Inside a glass insulator, a steel pin is sunk into wet mortar until its end nearly reaches the bottom of the bore. Steel on glass there would start a crack, so something soft has to sit between.

The bore ends in a flat 31 mm across, with a 7 mm corner radius up to its 45 mm wall. The pin's end is 35 mm wide. It is roof-shaped: a ridge across the middle stands 1.6 mm from the glass, and the slopes fall to 3 mm away at 15.5 mm out. The line's pull draws the pin away from this spot, so there is only the push of assembly and the small movement from heat, -40 to +50 °C. It is sealed in mortar for life. We use 500,000 a year.

The gap is uneven, from 1.6 mm at the ridge to 3 mm at the sides, so the pad must squash to about half its thickness without pushing hard on the glass or bulging sideways. Cork does that, and it comes as sheet that can be die-cut.

A plain disc is enough. It is 3 mm thick, to fill the gap at the sides, and the ridge sinks 1.4 mm into it. At 31 mm across it covers the whole flat of the bore and stops where the corner radius begins, so its edge does not ride up the curve. The mortar closes round it.

The model, in FreeCAD:

```python
"""Pin pad."""

import FreeCAD as App
import Part
from FreeCAD import Vector

BORE_R = 22.5
BORE_CORNER = 7
PAD_D, PAD_T = 2 * (BORE_R - BORE_CORNER), 3  # cork that gives to the pin's drafted end and cushions it on the glass

pad = Part.makeCylinder(PAD_D / 2, PAD_T)

result = pad
Part.show(result)
```
